This part turns with a mower's crankshaft and carries the rotor of an electromagnetic clutch. Heights are from its engine-side end.
- Shaft: 25.36 to 25.38 mm, with a 1/4 in keyway, reaching 33 mm in. It drives with 80 N m at up to 3,600 rpm.
- A bolt clamps the part with 35 kN between two bearing inner rings, 25.4 x 31 mm with 0.3 mm chamfers, at 0 and 49.1 mm. Keep off their seals, sunk 0.4 mm.
- From the far end a 25.43 mm shank, grooved for a key, is pressed 13 mm in.
- Rotor: bore 39 mm, from 15.8 to 19 mm high, with eight notches 3.6 mm wide and 1.8 mm deep. It must not slip.
- Magnetic flux enters from a still ring of 43.5 mm bore, up to 15.3 mm high, across a gap of 0.3 mm.
- Springs pass 18.8 mm from the axis, above 22.3 mm.
- Yearly need: 60,000.

One piece has to carry torque, clamping force and flux, so it is low-carbon steel, cold forged and then turned on its seats. The bore is broached round the key, which stays standing as part of the hub. At 11.1 mm radius the key takes 80 / 0.0111 = 7.2 kN. Over 6.3 x 33 mm that is 35 MPa in shear.

The ends narrow to 32 mm noses, which press on the inner rings and clear the recessed seals. Contact is about 187 mm², so 35 kN gives 187 MPa. The tube between has 455 mm² and sees only 77 MPa. It is 35 mm across, which leaves 1.3 mm to the springs.

The 42.9 mm body gives the 0.3 mm gap, and its shoulder locates the rotor. The rotor's seat is 0.06 mm oversize. It stands 2.8 mm above the rotor, and metal from there is staked into the eight notches. Without help from the press fit, each tongue would take 80 / 0.0195 / 8 = 513 N, or 61 MPa over 3.5 x 2.4 mm.

The part in CadQuery (millimetres):

```python
"""Hub. The crankshaft's bolt clamps it between the inner rings of the two bearings.

Its engine-side end lies at z = 23.5, so z is 23.5 more than the height from that end.
"""

import cadquery as cq

SHAFT_D, KEY_W, KEY_H = 25.4, 6.3, 3.2  # 1 in crankshaft with a 1/4 in keyway
BORE = SHAFT_D
BEARING_W = 12
RADIAL_GAP = 0.3
FIELD_BEARING_Z = 11.5
POLE_BORE = 43.5
ROTOR_Z = 42.5
ROTOR_WEB = 3.2
HUB_SEAT, HUB_PRESS, HUB_TUBE, NOSE_D, NOSE_H = 39, 0.06, 35, 32, 1  # the noses bear on the inner rings only
HUB_STAKES, NOTCH_W, NOTCH_H, TONGUE_H, LEAD_IN = 8, 3.5, 1.8, 2.4, 0.4
HUB_BODY, HUB_Z = POLE_BORE - 2 * RADIAL_GAP, FIELD_BEARING_Z + BEARING_W
WEB_Z, HUB_SEAT_TOP = ROTOR_Z - ROTOR_WEB, ROTOR_Z + 2.8
SEAT_Z = 84.6
PULLEY_BEARING_Z = SEAT_Z - BEARING_W
HUB_TOP = PULLEY_BEARING_Z


def outline(*corners):
    """A half section through the corners (r, z), in the XZ plane."""
    return cq.Workplane("XZ").polyline(corners).close()


def key(width, height):
    return (
        cq.Workplane("XY")
        .center(SHAFT_D / 2, 0)
        .rect(2 * height, width)
        .extrude(HUB_TOP)
        .edges("|Z")
        .fillet(0.4)
    )


def hub_bore():
    return cq.Workplane("XY").circle(BORE / 2).extrude(HUB_TOP).cut(key(KEY_W, KEY_H))


staked = True

mouth, nose, tube = BORE / 2 + LEAD_IN, NOSE_D / 2, HUB_TUBE / 2
body, seat = HUB_BODY / 2, (HUB_SEAT + HUB_PRESS) / 2
hub = outline(
    (0, HUB_Z + mouth), (mouth, HUB_Z), (nose, HUB_Z), (nose + NOSE_H, HUB_Z + NOSE_H), (body, HUB_Z + NOSE_H),
    (body, WEB_Z), (seat, WEB_Z), (seat, HUB_SEAT_TOP - LEAD_IN), (seat - LEAD_IN, HUB_SEAT_TOP),
    (tube, HUB_SEAT_TOP), (tube, HUB_TOP - tube + nose), (nose, HUB_TOP), (mouth, HUB_TOP), (0, HUB_TOP - mouth),
).revolve(360, (0, 0, 0), (0, 1, 0))
hub = hub.cut(hub_bore())
if staked:
    stakes = cq.Workplane("XY", origin=(0, 0, ROTOR_Z)).polarArray(seat, 0, 360, HUB_STAKES)
    tongues = stakes.rect(2 * NOTCH_H - 0.2, NOTCH_W).extrude(-TONGUE_H)  # tongue in the rotor's notch
    lips = (  # lip over its face
        cq.Workplane("XY", origin=(0, 0, ROTOR_Z))
        .polarArray(seat, 0, 360, HUB_STAKES)
        .rect(2 * NOTCH_H - 0.2, NOTCH_W + 1.5)
        .extrude(0.6)
    )
    gaps = (
        cq.Workplane("XY", origin=(0, 0, ROTOR_Z + 0.6))
        .polarArray(seat, 0, 360, HUB_STAKES)
        .rect(3.6, NOTCH_W + 1.5)
        .extrude(3)
    )
    hub = hub.union(tongues).union(lips).cut(gaps)

result = hub
```
